- Hangs a slip ring under the pan bearing of a scanner. Datum: underside of the base plate, on the pan axis; depths run downwards.
- Slip ring: flange 44 × 2.4, its top at depth 9.6; body 22; three 5.4 holes at radius 17.5, at 0°, 120°, 240°. Its rotor carries a driver 16 across, which goes up with it.
- A clamp 33 in diameter, with its screw heads, turns above the ring down to depth 4.8.
- Three M3 × 14 screws pass up at radius 27, at 70°, 190°, 310°. Their threaded inserts start at depth −6 and are 4 long.
- A circuit board lies at depth 7.4, outside radius 24.5.
- Two sleeved leads, 10 and 7 thick, pass near radius 27.5 at −25°, below depth 13.6. They need an anchor for a 4.8 × 1.2 tie.
- Load: the 18 g ring and tugs on its leads. 50 a year.

The load is slight; the shape is a matter of room, so it is a PLA print with its top face on the bed and supports in the relief.

The body is 47.5 in diameter and clears the board by 0.75. A relief 35 wide and 5.4 deep leaves 0.6 under the turning screw heads. Below it a 4.2 mm floor carries the ring's inserts, and its 20 mm bore passes the driver. A rim 1.8 deep and 44.4 wide centres the flange.

The lugs are 4 mm thick. That gives the 14 mm screws their full 4 mm in the inserts, and a 3 mm head then ends at depth 7.0, just above the board.

The leads are tied to an eye on a web at −25°. Its window, 5.4 × 2, passes the tie over a 2 mm bar.

The model, in build123d:

```python
"""Bottom plate. Carries the slip ring under the pan bearing"""

import math
from build123d import *

M3_CLEAR = 3.4
INSERT_D = 4
LEAD_IN = 0.4
CAP_CIRCLE = 27
CAP_LUG = 4.2
CAP_ANGLE = 70
CARRIER_D, CARRIER_T, CARRIER_BORE, CARRIER_RELIEF, CARRIER_LUG_T = 47.5, 9.6, 20, (35, 5.4), 4
EYE_R, EYE_ANGLE, EYE, EYE_WINDOW, EYE_BAR = 27.5, -25, (3, 9.4), (5.4, 2), 2  # carries the tie of the slip ring's lower leads
RING_FLANGE = 44
RING_CIRCLE = 17.5
RING_SEAT = (RING_FLANGE + 0.4, 1.8)  # centres the flange
DOWN = (Align.CENTER, Align.CENTER, Align.MAX)


def polar(radius, angle):
    return radius * math.cos(math.radians(angle)), radius * math.sin(math.radians(angle))


def nearest(shapes, point):
    return shapes.sort_by_distance(point)[0]


CAP_SCREWS = [polar(CAP_CIRCLE, CAP_ANGLE + 120 * k) for k in range(3)]
RING_SCREWS = [polar(RING_CIRCLE, 120 * k) for k in range(3)]


def outline(corners):
    """A polygon from corners (x, y) or (x, y, radius)."""
    with BuildSketch() as shape:
        with BuildLine():
            Polyline(*[c[:2] for c in corners], close=True)
        make_face()
        for x, y, radius in (c for c in corners if len(c) == 3):
            fillet(nearest(shape.vertices(), (x, y, 0)), radius)
    face = shape.sketch.face()
    return face if face.normal_at().Z > 0 else -face


def turned(profile):
    """A solid of revolution about z, from corners (radius, z)."""
    with BuildPart() as body:
        with BuildSketch(Plane.XZ):
            add(outline(profile))
        revolve(axis=Axis.Z)
    return body.part


with BuildPart() as carrier:
    add(turned([(CARRIER_RELIEF[0] / 2, 0), (CARRIER_D / 2, 0), (CARRIER_D / 2, -CARRIER_T - RING_SEAT[1]),
                (RING_SEAT[0] / 2 + LEAD_IN, -CARRIER_T - RING_SEAT[1]), (RING_SEAT[0] / 2, LEAD_IN - CARRIER_T - RING_SEAT[1]), (RING_SEAT[0] / 2, -CARRIER_T),
                (CARRIER_BORE / 2, -CARRIER_T), (CARRIER_BORE / 2, -CARRIER_RELIEF[1]), (CARRIER_RELIEF[0] / 2, -CARRIER_RELIEF[1])]))
    with BuildSketch():  # lugs for the three M3 x 14 screws, whose heads bear on them from below
        with PolarLocations(CAP_CIRCLE - CAP_LUG / 2, len(CAP_SCREWS), CAP_ANGLE):
            SlotCenterToCenter(CAP_LUG, 2 * CAP_LUG)
    extrude(amount=-CARRIER_LUG_T)
    with Locations(*CAP_SCREWS):
        Hole(M3_CLEAR / 2)
    with Locations(*RING_SCREWS):
        Hole(INSERT_D / 2, CARRIER_T)
    with Locations(Rot(0, 0, EYE_ANGLE)):  # the eye and its web
        with Locations((EYE_R, 0)):
            Box(*EYE, CARRIER_T + EYE_WINDOW[1] + EYE_BAR, align=DOWN)
            Box(EYE_R - RING_SEAT[0] / 2, EYE[1], CARRIER_T, align=(Align.MAX, Align.CENTER, Align.MAX))
        with Locations((EYE_R, 0, -CARRIER_T)):
            Box(EYE[0], *EYE_WINDOW, align=DOWN, mode=Mode.SUBTRACT)

result = carrier.part
```
